- Purpose: hold a drone's video antenna at the rear of its camera cage, firmly enough not to rattle in flight.
- Antenna: a flexible whip 26 mm long, in a rubber grommet made for a 1/4 inch (6.35 mm) hole in a 2.4 mm panel.
- Neighbours, from the hole's centre: two cage walls, each 3 mm thick, with inner faces 11.1 mm to either side. Each has a slot 7.0 x 2.8 mm in line with the hole, with a 0.3 mm chamfer at its mouth.
- Screws elsewhere draw the walls together when the cage is closed, toward the ends of standoffs 22.0 mm long.
- Knocks reach it only through the soft whip.
- 100 a year, with no tooling charge.

The grommet settles the thickness at 2.4 mm and the hole at 6.5 mm, 0.15 mm over its nominal size. The walls settle the width: a body of 22.2 mm fills the gap and, being 0.2 mm longer than the standoffs, is clamped when they are drawn together. It is 11 mm high, which leaves 2.2 mm of material above and below the hole.

One tab a side, 6.6 mm long, passes through each wall. A 2.4 mm tab in a 2.8 mm slot would be free to rock, so each tab swells to 2.8 mm at its root and tapers back to 2.4 mm within 2 mm. It enters loosely and wedges tight as the walls close, with no screw or glue.

The piece is sintered flat in PA12, with the hole upright so that it comes out round.

The part in CadQuery (millimetres):

```python
"""Antenna plate. Stands between the cage's walls and carries the video antenna.

Drawn lying flat: the origin is the hole's centre at half thickness, x points to a wall and y along the plate's height.
"""

import cadquery as cq

HOLE_EDGE = 0.3  # chamfer at the mouths of the walls' slots
STANDOFF_L, CAGE_SQUEEZE = 22, 0.2  # the standoffs between the walls are short by this much, so that their screws clamp this plate
CAGE_GAP = STANDOFF_L + CAGE_SQUEEZE
SIDE_T = 3
CAGE_OUT = CAGE_GAP / 2 + SIDE_T
PLATE_T = 2.4
TAB_PLAY, TAB_R = 0.2, 0.6
AERIAL_H, AERIAL_TAB, AERIAL_CORNER = 11, 6.6, 1.5
AERIAL_WEDGE = 2  # its tabs swell over this length and fill their slots at the root
AERIAL_HOLE = 6.5  # takes a 1/4 inch grommet or an SMA bulkhead jack


def tabs(length):
    """Tabs that reach through both walls, with their long edges broken."""
    return cq.Workplane("XY").box(2 * CAGE_OUT, length, PLATE_T).edges("|X").chamfer(TAB_R)


root, flat, face = CAGE_GAP / 2, CAGE_GAP / 2 + 2 * HOLE_EDGE, PLATE_T / 2
wedges = (
    cq.Workplane("XZ")
    .polyline([
        (root, -face - TAB_PLAY),
        (flat, -face - TAB_PLAY),
        (root + AERIAL_WEDGE, -face),
        (root + AERIAL_WEDGE, face),
        (flat, face + TAB_PLAY),
        (root, face + TAB_PLAY),
    ])
    .close()
    .extrude(AERIAL_TAB / 2 - TAB_R, both=True)
    .mirror("YZ", union=True)
)

plate = (
    cq.Workplane("XY")
    .box(CAGE_GAP, AERIAL_H, PLATE_T)
    .edges("|Z")
    .fillet(AERIAL_CORNER)
    .union(tabs(AERIAL_TAB))
    .union(wedges)
    .cut(cq.Workplane("XY").circle(AERIAL_HOLE / 2).extrude(PLATE_T, both=True))
)

result = plate
```
